When a cart is lifted or its caster hits a kerb, this fixed ring keeps the turning fork from dropping or tipping off. Measure from the swivel axis and the underside of a 21 mm shim, against which the ring is clamped. A 14 mm kingpin passes through, and its riveted tail, 21 mm across, bears on the underside. The ring supports 22 balls of 6.35 mm, centred 5.5 mm below the shim at 23.5 mm radius. Between shim and balls it passes through a 38 mm hole in the fork, whose lower edge is 3.5 mm below the shim. The fork's legs stand 60 mm apart, and nothing may hang more than 14 mm below the shim. At a kerb the balls press down with 2.2 kN on one side. Yearly need: 100,000, for wet and gritty yards.

The ring has to start at the shim, pass through the fork's hole and then spread out under the balls. A dished washer does that in one pressing, from 3 mm S235 strip. It is case-hardened for the balls and zinc plated.

Its central boss is flat to 11 mm radius on both faces, so shim and rivet tail seat squarely. From there it slopes down at about 43°, clearing the edge of the fork's hole by 1.6 mm. It ends in a groove of 3.375 mm radius, 0.2 mm more than the balls'.

The outer lip rises about 1.5 mm above the groove's bottom and keeps the balls in. The outside is 56 mm, which leaves about 2 mm to each leg. The lowest point is 11.7 mm below the shim, inside the 14 mm allowed.

The part in FreeCAD (millimetres):

```python
"""Retainer. Heights count from the mounting face of the caster's top plate, 14.5 mm above the shim's underside."""

from math import asin, atan2, cos, dist, sin
import FreeCAD as App
import Part
from FreeCAD import Vector

HEIGHT = 144
PLATE_T = 5.5
RECESS = 8
RETAINER_D, RETAINER_T, LIP_Z = 56, 3, -21.6
LOWER_D = 6.35
LOWER_R = 23.5
LOWER_Z = -20
TRACK_EASE, BALL_PLAY = 0.2, 0.02  # the tracks are a little flatter than their balls
SHIM_T = 1
PIN_HOLE = 14.2
TAIL_D = 21
LOWER_TRACK = LOWER_D / 2 + TRACK_EASE
TRACK_SHIFT = TRACK_EASE - BALL_PLAY
BOSS_Z = -RECESS - PLATE_T - SHIM_T  # the rivet clamps the retainer's boss and the shim to the plate, never the balls
RETAINER_FORM = [(0, BOSS_Z, 0), (TAIL_D / 2 + 0.5, BOSS_Z - 5, -5), (LOWER_R, LOWER_Z + TRACK_SHIFT, LOWER_TRACK),
                 (29, LIP_Z - 6, -6), (RETAINER_D, LIP_Z, 0)]


def pressed_face(form, depth):
    """The points of a line through the bends of a pressing, at this depth under its top face."""
    def at(bend, slope):
        r, z, radius = bend
        return Vector(r + (radius + depth) * sin(slope), 0, z - (radius + depth) * cos(slope))

    slopes = [atan2(b[1] - a[1], b[0] - a[0]) - asin((b[2] - a[2]) / dist(a[:2], b[:2]))
              for a, b in zip(form, form[1:])]
    points = [at(form[0], slopes[0])]
    for bend, before, after in zip(form[1:-1], slopes, slopes[1:]):
        points += [at(bend, slope) for slope in (before, (before + after) / 2, after)]  # start, middle and end of the arc
    return points + [at(form[-1], slopes[-1])]


def draw_face(points):
    """Draw on from the first of a face's points to its last."""
    edges = []
    for k in range(1, len(points) - 1, 3):
        edges.append(Part.LineSegment(points[k - 1], points[k]).toShape())
        edges.append(Part.Arc(points[k], points[k + 1], points[k + 2]).toShape())
    return edges + [Part.LineSegment(points[-2], points[-1]).toShape()]


def pressed_disc(form, thickness):
    """A round pressing before it is trimmed and pierced."""
    top, under = pressed_face(form, 0), pressed_face(form, thickness)
    edges = draw_face(top) + [Part.LineSegment(top[-1], under[-1]).toShape()]
    edges += draw_face(under[::-1]) + [Part.LineSegment(under[0], top[0]).toShape()]
    return Part.Face(Part.Wire(edges)).revolve(Vector(0, 0, 0), Vector(0, 0, 1), 360)


form = RETAINER_FORM
thickness = RETAINER_T
outside = RETAINER_D
hole = PIN_HOLE

base = Vector(0, 0, -HEIGHT / 2)
trim = Part.makeCylinder(outside / 2, HEIGHT, base).cut(Part.makeCylinder(hole / 2, HEIGHT, base))

result = pressed_disc(form, thickness).common(trim)
Part.show(result)
```
